- Right half of a robot's hollow upper arm. Datum: shoulder joint x = z = 0, split y = 0, right −y.
- Shoulder reducer: ring Ø115, face y = −56, twelve M5 on Ø100; 433 N·m.
- Elbow reducer, z = 530: housing Ø110, seat y = −83, twelve M4 on Ø102; 204 N·m.
- Left half: M6 at (55, 170), (−74, 168) and on R82 at 0°, 143°, 250°; Ø6 dowels at (−79, −14), (−86, 272).
- Motor plate: face y = −96, axis (−24.3, 298.8), M5 at ±44 across, −31 and +58 along, tilted 6° forward.
- Cover: rim y = −108, R79 about (0, 530) and (−22.9, 312.2), six M5 on R73.
- Elbow: 142 wide; its Ø24 boss, 108 from its axis, reaches y = −82 and needs stops at both ends. With the elbow at zero the boss stands 20.6° above forward; from there it swings 173° up and back, and 62° down.
- Shoulder slot 122 wide; its stops strike at (59, 108) and (−71, 120).
- 150 a year.

Two reducers, a motor and a cover all seat on this half, at different depths, and the inside must stay hollow. An A356 sand casting with two cores suits that at 150 a year. The core is open at the split, and the seats of reducers, motor plate and cover can be milled from one side or the other.

Walls are 5 mm, and the cheek beside the elbow is 6. The hub ends at y = −59, 2 mm inside the shoulder's slot, and takes the reducer's ring in a recess 3 deep with a 10 mm wall for its screws. The cheek's inner face at 75 leaves 4 mm beside the elbow.

The elbow's boss needs a stop at each end. Behind the cheek a lug carries a screwed-in bumper. In front, a notch of R22 lets the boss travel on and then catches it on bare metal. Where the shoulder's stops strike, an 8 mm rib stands behind the wall.

The model, in FreeCAD:

```python
"""Right arm half."""

import math
import FreeCAD as App
import Part
from FreeCAD import Vector

PX = Vector(1, 0, 0)
PY = Vector(0, 1, 0)
NY = Vector(0, -1, 0)
PZ = Vector(0, 0, 1)
UPPER_ARM = 530  # J2 to J3
WALL = 5
DRAFT = math.tan(math.radians(1.1))
STOCK = 2.5
LEAD_IN = 0.5  # chamfer of bores and spigots
PILOT = 3  # depth of the recess that centres a reducer
CLEARANCE = {3: 3.4, 4: 4.5, 5: 5.5, 6: 6.6}
HUB_R, HUB_Y, HUB_BLEND = 87, 59, 5  # the upper arm's hub
CHEEK_WALL = 6
BUFFER_H = 12
BUFFER_STUD = 8
OVAL_R = 79
OVAL_LENGTH = 219
OVAL_LEAN = 6
FORK_IN, FORK_OUT, CROTCH_Z = 75, 108, 355
WAIST_Y, WAIST_Z, FLANK_R, ARM_EDGE = 53, 92, 380, 8
SCOOP_X, SCOOP_Z, SCOOP_LEAN, SCOOP_R = 58, 230, 19.5, 92
WAIST_SCREWS = [(55, 170), (-74, 168)]
HUB_SCREW_R = 82
HUB_SCREW_ANGLES = (0, 143, 250)
ARM_DOWELS = [(-79, -14), (-86, 272)]
ARM_DOWEL_D = 6
ARM_RIBS, ARM_RIB_L, ARM_RIB_T = [(59, 108), (-71, 120)], 24, 8  # behind the places where J2's stops meet the wall, into which they run
STOP_NOTCH, STOP_NOTCH_R, STOP_NOTCH_Y = (90, UPPER_ARM - 72), 22, 84  # in the right cheek, for the elbow's stop boss
J3_BUFFER_D, J3_BUFFER_ANGLE, J3_BUFFER_Y = 20, 201, 80.5  # J3's rear stop behind the right cheek, and where its face lies round the axis
ELBOW_HUB_Y = 71
ELBOW_STOP = (101, 38)

# Sealed strain-wave units
SIZE_32_RING_D, SIZE_32_RING_PCD, SIZE_32_RING_N = 115, 100, 12
SIZE_25_D, SIZE_25_LENGTH = 110, 22
SIZE_25_RING_D, SIZE_25_RING_H = 90, 15
SIZE_25_BACK = 10  # the hollow shaft stands out of the housing
SIZE_25_PCD, SIZE_25_N = 102, 12
SIZE_25_TOP = SIZE_25_RING_H + SIZE_25_LENGTH

MOTOR_400_SHAFT = 30

# An HTD belt stage
BELT_PITCH, BELT_LENGTH, BELT_WIDTH = 5, 630, 15
MOTOR_TEETH, GEAR_TEETH = 30, 36
BELT_FACE = BELT_WIDTH + 1
BELT_FREE = BELT_LENGTH - BELT_PITCH * (MOTOR_TEETH + GEAR_TEETH) / 2
BELT_STEP = BELT_PITCH * (GEAR_TEETH - MOTOR_TEETH) / math.pi
BELT_CENTRES = round((BELT_FREE + math.sqrt(BELT_FREE**2 - 2 * BELT_STEP**2)) / 4, 2)

J3_REACH = -5
J3_SLOTS = [(x, y) for x in (-44, 44) for y in (-31, 58)]
J2_Y = PILOT - HUB_Y  # face of the J2 reducer
J3_Y = PILOT - ELBOW_HUB_Y
J3_MOTOR_Y = J3_Y - SIZE_25_TOP - SIZE_25_BACK - J3_REACH - BELT_FACE + MOTOR_400_SHAFT


def flank(y, p):
    """A point of the side view at y: its x is forward, its y up."""
    return Vector(p[0], y, p[1])


def across(x, p):
    """A point of the cross-section at x: its x is to the left, its y up."""
    return Vector(x, p[0], p[1])


def at(point, way):
    """The place at a point with its z along way."""
    x_dir = PY if way.x else PX
    return App.Placement(point, App.Rotation(x_dir, way.cross(x_dir), way, "ZXY"))


def polar(r, degrees, centre=(0, 0)):
    return centre[0] + r * math.cos(math.radians(degrees)), centre[1] + r * math.sin(math.radians(degrees))


def circle_of(pcd, n, centre=(0, 0)):
    """A bolt circle that straddles the axes."""
    return [polar(pcd / 2, 180 / n + 360 * k / n, centre) for k in range(n)]


def rounded(x0, x1, y0, y1, r):
    """The corner circles of a rectangle."""
    return [(x0 + r, y0 + r, r), (x1 - r, y0 + r, r), (x1 - r, y1 - r, r), (x0 + r, y1 - r, r)]


def outline(circles, plane, place, grow=0):
    """Arcs and tangents that run anticlockwise round circles (x, y, r), hollow where r is negative."""
    pairs = list(zip(circles, [*circles[1:], circles[0]]))
    normals = [math.degrees(math.atan2(b[1] - a[1], b[0] - a[0]) - math.acos((a[2] - b[2]) / math.dist(a[:2], b[:2]))) for a, b in pairs]
    edges = []
    for (a, b), before, after in zip(pairs, [normals[-1], *normals], normals):
        turn = (after - before) % 360 if a[2] > 0 else -((before - after) % 360)
        arc = [plane(place, polar(a[2] + grow, before + turn * k / 2, a)) for k in range(3)]
        edges.append(Part.Arc(*arc).toShape())
        edges.append(Part.LineSegment(plane(place, polar(a[2] + grow, after, a)), plane(place, polar(b[2] + grow, after, b))).toShape())
    return Part.Wire(edges)


def drawn(circles, plane, *stations):
    """A straight-sided body through an outline at stations (place, growth)."""
    return Part.makeLoft([outline(circles, plane, place, grow) for place, grow in stations], True, True)


def prism(circles, plane, a, b, grow=0):
    return drawn(circles, plane, (a, grow), (b, grow))


def pegs(plane, points, d, a, b, d_end=None):
    """Round bosses at points of a plane, from a to b."""
    ends = [(plane(a, p), plane(b, p)) for p in points]
    if d_end:
        return [Part.makeCone(d / 2, d_end / 2, abs(b - a), p, q - p) for p, q in ends]
    return [Part.makeCylinder(d / 2, abs(b - a), p, q - p) for p, q in ends]


def block(x=(-900, 900), y=(-900, 900), z=(-900, 900)):
    return Part.makeBox(x[1] - x[0], y[1] - y[0], z[1] - z[0], Vector(x[0], y[0], z[0]))


def spun(*points):
    """A body turned about z from (r, z) corners."""
    corners = [Vector(r, 0, z) for r, z in points]
    return Part.Face(Part.makePolygon([*corners, corners[0]])).revolve(Vector(0, 0, 0), PZ, 360)


def middle(edge):
    return edge.valueAt((edge.FirstParameter + edge.LastParameter) / 2)


def holes(kind, y, points, way, d, depth):
    """Like holes, from their mouths along way. A seat is spot-faced down to its point, from depth above it."""
    return kind, [flank(y, p) for p in points], way, d, depth


def cut_holes(part, *tables):
    """Cuts holes in a part. Bores get their lead-in."""
    for kind, mouths, way, d, depth in tables:
        r = d / 2
        if kind == "seat":
            tool = Part.makeCylinder(r, depth, Vector(0, 0, -depth))
        elif kind == "bore":
            tool = spun((0, 0), (r + LEAD_IN, 0), (r, LEAD_IN), (r, depth), (0, depth))
        else:
            tool = Part.makeCylinder(r, depth)
        part = part.cut([tool.transformed(at(p, way).toMatrix()) for p in mouths])
    return part


AXIS = [(0, 0)]
J3 = (0, UPPER_ARM)
DOWN_OVAL = 270 - OVAL_LEAN
OVAL_FOOT = polar(OVAL_LENGTH, DOWN_OVAL, J3)
OVAL = [(*J3, OVAL_R), (*OVAL_FOOT, OVAL_R)]
ARM_SIDE = [(0, 0, HUB_R - 2), (98, 66, -30), (*polar(OVAL_R + 400, -OVAL_LEAN, OVAL_FOOT), -400), *OVAL, (-279, 170, -200), (-102, 58, -30)]
OVAL_SCREWS = [polar(OVAL_R - 6, a - OVAL_LEAN, c) for c, angles in ((J3, (9, 90, 171)), (OVAL_FOOT, (180, 270, 0))) for a in angles]
SPLIT_SCREWS = WAIST_SCREWS + [polar(HUB_SCREW_R, a) for a in HUB_SCREW_ANGLES]
J3_SEAT = J3_Y - SIZE_25_RING_H
J3_MOTOR = polar(BELT_CENTRES, DOWN_OVAL, J3)
J3_BOSSES = [polar(y, 90 - OVAL_LEAN, polar(x, -OVAL_LEAN, J3_MOTOR)) for x, y in J3_SLOTS]
HUB_WALL = 10
J3_STOP_R = math.hypot(*ELBOW_STOP)


def behind_buffer(r, depth):
    """The point of the side view that lies r from the J3 axis along the face of J3's buffer, and depth behind its seat."""
    return polar(BUFFER_H + depth, J3_BUFFER_ANGLE + 90, polar(r, J3_BUFFER_ANGLE, J3))


J3_BUFFER_WAY = Vector(math.sin(math.radians(J3_BUFFER_ANGLE)), -DRAFT, -math.cos(math.radians(J3_BUFFER_ANGLE))).normalize()  # square to the lug's draft
RIGHT_ARM_HOLES = {
    "hub face": holes("seat", -HUB_Y, AXIS, PY, 2 * HUB_R + 2, 4),
    "J2 pilot": holes("bore", -HUB_Y, AXIS, PY, SIZE_32_RING_D, PILOT),
    "ring seats": holes("seat", J2_Y + HUB_WALL, circle_of(SIZE_32_RING_PCD, SIZE_32_RING_N), NY, 10, 4),
    "ring": holes("drill", J2_Y + HUB_WALL, circle_of(SIZE_32_RING_PCD, SIZE_32_RING_N), NY, CLEARANCE[5], HUB_WALL),
    "split": holes("tap", 0, SPLIT_SCREWS, NY, 6, 14),
    "dowels": holes("ream", 0, ARM_DOWELS, NY, ARM_DOWEL_D, 9),
    "J3 face": holes("seat", J3_SEAT - PILOT, [J3], PY, SIZE_25_D + 14, 4),
    "J3 pilot": holes("bore", J3_SEAT - PILOT, [J3], PY, SIZE_25_D, PILOT),
    "J3 passage": holes("bore", J3_SEAT, [J3], PY, SIZE_25_RING_D + 2, -J3_SEAT - FORK_IN),
    "J3 housing": holes("tap", J3_SEAT, circle_of(SIZE_25_PCD, SIZE_25_N, J3), PY, 4, -J3_SEAT - FORK_IN),
    "plate seats": holes("seat", J3_MOTOR_Y, J3_BOSSES, PY, 20, 16),
    "plate": holes("tap", J3_MOTOR_Y, J3_BOSSES, PY, 5, 10),
    "cover": holes("tap", -FORK_OUT, OVAL_SCREWS, PY, 5, 11),
    "buffer": holes("tap", -J3_BUFFER_Y, [behind_buffer(J3_STOP_R, 0)], J3_BUFFER_WAY * -1, 6, BUFFER_STUD + 1.5),
}


def arm_waist(wall, reach):
    """The trunk, drawn on the left and mirrored afterwards, out to reach: side outline and hollow flank, with a round edge between them."""
    trunk = drawn(ARM_SIDE, flank, (-STOCK - wall, (FORK_OUT + STOCK + wall) * DRAFT - wall), (135, (FORK_OUT - 135) * DRAFT - wall))
    centre, r = (WAIST_Y + FLANK_R, WAIST_Z), FLANK_R + wall
    top, bend, foot = (across(-200, polar(r, a, centre)) for a in (90, 135, 180))
    sides = Part.makePolygon([top, across(-200, (centre[0], -200)), across(-200, (WAIST_Y - wall, -200)), foot])
    hollow = Part.Face(Part.Wire([*sides.Edges, Part.Arc(foot, bend, top).toShape()])).extrude(Vector(400, 0, 0))
    trunk = trunk.cut(hollow)
    rim = [e for e in trunk.Edges if all(WAIST_Y - wall - 1 < v.Y < 135.1 for v in e.Vertexes) and middle(e).y < 134 and abs(middle(e).z - WAIST_Z) > 0.01]
    trunk = trunk.makeFillet(ARM_EDGE - wall, rim)
    return trunk.common(block(y=(-900, reach)))


def buffer_lug(side):
    """Carries J3's rear buffer in the way of the elbow's stop boss.."""
    half = J3_BUFFER_D / 2
    circles = [(*behind_buffer(r, depth), 3) for r, depth in ((72, 3), (J3_STOP_R + half - 1, 3), (J3_STOP_R + half - 1, 13), (66, 36))]
    return drawn(circles, flank, *((side * (J3_BUFFER_Y + y), -y * DRAFT) for y in (-half, half + 1)))


def arm_fork(wall=0, side=1):
    """The room between the cheeks, the scoop in front of it, and on the right the notch for the elbow's stop boss."""
    half = FORK_IN + wall * CHEEK_WALL / WALL
    lean = flank(0, polar(1, 90 + SCOOP_LEAN))
    start = flank(0, polar(SCOOP_R, SCOOP_LEAN, (SCOOP_X, SCOOP_Z))) - lean * 30
    scoop = Part.makeCylinder(SCOOP_R + wall, 230).transformed(at(start, lean).toMatrix())
    fork = scoop.common(block(y=(-half, half)))
    fork = fork.fuse(prism(rounded(-half, half, CROTCH_Z - wall, UPPER_ARM + 130, 12 + wall), across, -130, 130)).removeSplitter()
    if side < 0:
        fork = fork.fuse(pegs(flank, [STOP_NOTCH], 2 * STOP_NOTCH_R, 5 - FORK_IN, -STOP_NOTCH_Y)).removeSplitter()
        fork = fork.cut(buffer_lug(side))
    return fork


def arm_outer():
    """The half before the fork is taken out."""
    face = FORK_OUT + STOCK
    body = arm_waist(0, face)
    body = body.fuse(pegs(flank, AXIS, 2 * (HUB_R + (HUB_Y + STOCK) * DRAFT), -STOCK, HUB_Y + STOCK, 2 * (HUB_R - STOCK * DRAFT))).removeSplitter()
    # where the hub's side meets the trunk
    seam = []
    for e in body.Edges:
        m = middle(e)
        if 0 < m.y < WAIST_Y + 0.1 and abs(math.hypot(m.x, m.z) - HUB_R - (HUB_Y - m.y) * DRAFT) < 0.01:
            seam.append(e)
    body = body.makeFillet(HUB_BLEND, seam)
    body = body.fuse(pegs(flank, [OVAL_FOOT], 2 * OVAL_R + 1.2, 60, face, 2 * OVAL_R - 0.8)).removeSplitter()
    body = body.fuse(buffer_lug(1)).removeSplitter()
    return body.mirror(Vector(0, 0, 0), PY)


def arm_room():
    face = FORK_OUT + STOCK
    hub = -J2_Y - HUB_WALL - 1.6
    room = arm_waist(WALL, FORK_OUT - 9)
    room = room.fuse(prism(OVAL, flank, 62, face + 1, -WALL - 0.5)).removeSplitter()
    room = room.cut(arm_fork(WALL))
    room = room.cut(pegs(flank, AXIS, 128, hub, HUB_Y))
    room = room.cut(pegs(flank, SPLIT_SCREWS, 15, -10, 72) + pegs(flank, ARM_DOWELS, 15, -10, 15))
    room = room.cut([prism([(x + s * (ARM_RIB_L - ARM_RIB_T) / 2, z, ARM_RIB_T / 2) for s in (-1, 1)], flank, -10, WAIST_Y) for x, z in ARM_RIBS])
    room = room.cut(pegs(flank, OVAL_SCREWS, 13, FORK_OUT - 17, face + 2))
    room = room.cut(pegs(flank, [J3], SIZE_25_D + 11, FORK_IN + 1, PILOT - J3_SEAT + 1.5))
    room = room.cut(pegs(flank, [STOP_NOTCH], 2 * (STOP_NOTCH_R + CHEEK_WALL), FORK_IN + 1, STOP_NOTCH_Y + WALL))
    room = room.cut(pegs(flank, J3_BOSSES[1::2], 14, FORK_IN - 12, 2 - J3_MOTOR_Y))
    for x, z in J3_BOSSES[::2]:
        rim = (OVAL_FOOT[0] + 1.22 * (x - OVAL_FOOT[0]), OVAL_FOOT[1] + 1.22 * (z - OVAL_FOOT[1]))
        room = room.cut(prism([(x, z, 7), (*rim, 8)], flank, FORK_IN + 7, 2 - J3_MOTOR_Y))
    room = room.fuse(pegs(flank, AXIS, 70, 30, HUB_Y + STOCK + 1)).removeSplitter()
    room = room.fuse(pegs(flank, [J3], SIZE_25_RING_D - 5, FORK_IN - 1, FORK_OUT)).removeSplitter()
    return room.mirror(Vector(0, 0, 0), PY)


half = arm_outer()
half = half.cut(arm_fork(side=-1))
half = half.cut(arm_room())
half = half.common(block(y=(-FORK_OUT, 0)))
half = cut_holes(half, *RIGHT_ARM_HOLES.values())

result = half.removeSplitter()
Part.show(result)
```
